- Fixes an electric lift motor inside a moulded plastic tub at the end of a drone's boom.
- Everything is measured from the motor's axis.
- Motor: base 48 mm across, four M4 threads on a 30 mm circle, at 0°, 90°, 180° and 270°.
- Tub: four posts on a 52 mm circle, turned 45° from the motor's threads. M3 screws come up through them.
- The tub is 70 mm across inside at this height.
- Cooling air enters under the seat and must reach the motor above it.
- Loads: 102 N of thrust, pulling up off the posts, and 3.5 N m of peak torque.
- Hot motor, rain, vibration.
- Four per aircraft, 600 a year.

The motor's screws should clamp metal, since plastic creeps under a hot motor. A 3 mm plate of 6061-T6 spreads the load to the four posts and carries heat out of the base.

The disc is 66 mm across and clears the tub by 2 mm all round. Between the posts, four 24 mm scallops are cut into its edge as ways for the air. They come to 22 mm from the axis, so they open partly under the motor's base. With the 16 mm centre hole, each M4 hole keeps 4.75 mm of metal on both sides.

Each post takes 102 / 4 = 25.5 N. The plate's arm there is 24 mm wide, so with a lever of 19 mm the stress is 25.5 × 19 / 36 = 13 MPa. It is highest on a line through two opposite M4 holes, where 4 × 4.75 = 19 mm of metal is left. Two posts pull there at 18.4 mm, against one motor screw at 15 mm: 25.5 × (2 × 18.4 - 15) = 556 N mm. With a section modulus of 19 × 3² / 6 = 28.5 mm³ that makes 20 MPa, and 6061-T6 yields at about 240 MPa. The M3 holes are tapped through the full 3 mm, six turns, which is plenty for 25 N and needs no loose nuts. The flat outline is laser-cut, and then tapped.

The part in CadQuery (millimetres):

```python
"""Motor seat. The motor's axis is z, pointing up; the motor's base stands on the plate at z = -28."""

import math
import cadquery as cq

CLEAR = {2.5: 2.9, 3: 3.4, 4: 4.5, 5: 5.5, 6: 6.6}  # clearance holes
MOTOR_Z = (-28, 11)
MOTOR_PCD = 30
SEAT_D = 66
SEAT_T = 3
SEAT_PCD = 52


def circle_of(pcd, count, start=0):
    return [(pcd / 2 * math.cos(a), pcd / 2 * math.sin(a)) for a in (math.radians(start + 360 * k / count) for k in range(count))]


SEAT_SCREWS_XY, MOTOR_SCREWS_XY = circle_of(SEAT_PCD, 4, 45), circle_of(MOTOR_PCD, 4)
SEAT_Z = MOTOR_Z[0] - SEAT_T

plate = (
    cq.Workplane("XY", origin=(0, 0, SEAT_Z))
    .circle(SEAT_D / 2)
    .circle(16 / 2)
    .extrude(SEAT_T)
    .pushPoints(MOTOR_SCREWS_XY)
    .circle(CLEAR[4] / 2)
    .cutBlind(SEAT_T)
    .pushPoints(SEAT_SCREWS_XY)
    .circle(3 / 2)
    .cutBlind(SEAT_T)
    .pushPoints(circle_of(SEAT_D + 2, 4))  # ways for the cooling air
    .circle(24 / 2)
    .cutBlind(SEAT_T)
)

result = plate
```
